The wrist opening of a light knitted glove needs its raw edge covered, so that it doesn't fray or roll up when the glove is pulled on. The glove is made of a back half and a palm half in 1 mm stretch knit, joined along both sides, and each half gets one of these pieces. At the opening a half is 60 mm wide and 18 mm high outside, a rather full arch. The two halves are alike there. Over the first 4 mm up the hand they widen by about 1.6 mm, some 1.3 of it on the thumb's side. The piece is sewn on the outside and lies against a wrist that bends. With two a glove, that is 40,000 a year.

Since back and palm have the same arch at the wrist, one shape turned over serves both. It is a strip of knit binding, 1 mm thick, so that it stretches with the glove when a hand goes through.

Straight binding bends round this arch by itself. The flare makes one edge only about 1.5 mm longer than the other in some 80, or 2%, and the knit's stretch takes that up, so it needs no setting over a form. It is drawn as it lies on the glove. Its inside matches the glove's outside, 60 mm wide and 18 high, and its outside is 62 by 19. Over its 4 mm length each side flares by 0.8 mm, half the glove's widening, so that it can be turned over. That is about 0.5 mm too little on the thumb's side and as much too wide on the other; the knit gives that much, and it lies flat without a pucker. 4 mm is enough for an overlock seam 3 mm wide and still narrow enough to bend with the wrist.

The strip lies on the outside only and ends flush with the cut, so a plain row of stitches would leave the whole cut bare. It is therefore sewn on with that overlock seam, round the wrist edge of both layers, strip and glove. The thread closes the cut and stretches with the knit.

CAD program (FreeCAD, mm):

```python
"""Cuff hem."""

import math
import FreeCAD as App
import Part
from FreeCAD import Vector

KNIT, HEM = 1, 4  # an overlock seam, 3 wide, goes round the wrist edge of hem and glove and closes the cut
MIRROR_ROWS = ((-104, -22, 38, 18, -18), (-86, -28, 39, 18, -18), (-66, -36, 39, 18, -17), (-40, -41, 40, 17, -15), (-14, -44, 45, 14, -15), (2, -44, 47, 11, -12), (12, -43, 46, 6, -6))  # x, both edges, back, palm
MIRROR_FULL = 2.6


def arch(x, y0, y1, rim, crown, full):
    """A row that rises from both edges on the rim to its crown."""
    points = []
    for k in range(13):
        c, s = math.cos(k * math.pi / 12), math.sin(k * math.pi / 12)
        r = (abs(c) ** full + abs(s) ** full) ** (-1 / full)
        points.append(((y0 + y1) / 2 - (y1 - y0) / 2 * r * c, rim + (crown - rim) * r * s))
    return x, tuple(points)


def spline(points, **options):
    curve = Part.BSplineCurve()
    curve.interpolate(Points=points, **options)
    return curve


def curves(rows, inset):
    """Each row's curve, laid that far under the surface that the rows span."""
    count = 18
    lines = [spline([Vector(x, y, z) for y, z in points]) for x, points in rows]
    grid = []
    for line in lines:
        length = line.length()
        params = [line.parameterAtDistance(length * k / count, line.FirstParameter) for k in range(count + 1)]
        grid.append([line.getD1(u) for u in params])  # point and tangent
    up = math.copysign(1, grid[0][count // 2][0].z - grid[0][0][0].z)
    result = []
    for i in range(len(rows)):
        points = []
        for k, (point, tangent) in enumerate(grid[i]):
            along = grid[min(i + 1, len(rows) - 1)][k][0] - grid[max(i - 1, 0)][k][0]
            inward = tangent.cross(Vector(up, 0, 0))
            inward.normalize()
            depth = inset * math.hypot(1, along.dot(inward) / along.x)
            points.append(point + (inward if 0 < k < count else Vector(0, 1 / inward.y, 0)) * depth)
        result.append(spline(points, Parameters=[float(k) for k in range(count + 1)]))
    return result


def cloth_sections(rows, outer, inner):
    return [
        Part.Wire([
            a.toShape(),
            Part.LineSegment(a.EndPoint, b.EndPoint).toShape(),
            b.toShape(),
            Part.LineSegment(b.StartPoint, a.StartPoint).toShape(),
        ])
        for a, b in zip(curves(rows, outer), curves(rows, inner))
    ]


def hem_rows():
    _, y0, y1, back, _ = MIRROR_ROWS[0]
    half = (y1 - y0) / 2 + KNIT
    return [arch(x, -half - flare, half + flare, 0, back + KNIT, MIRROR_FULL) for x, flare in ((0, 0), (HEM, 0.8))]


sections = cloth_sections(hem_rows(), 0, KNIT)

result = Part.makeLoft(sections, True, False)
Part.show(result)
```
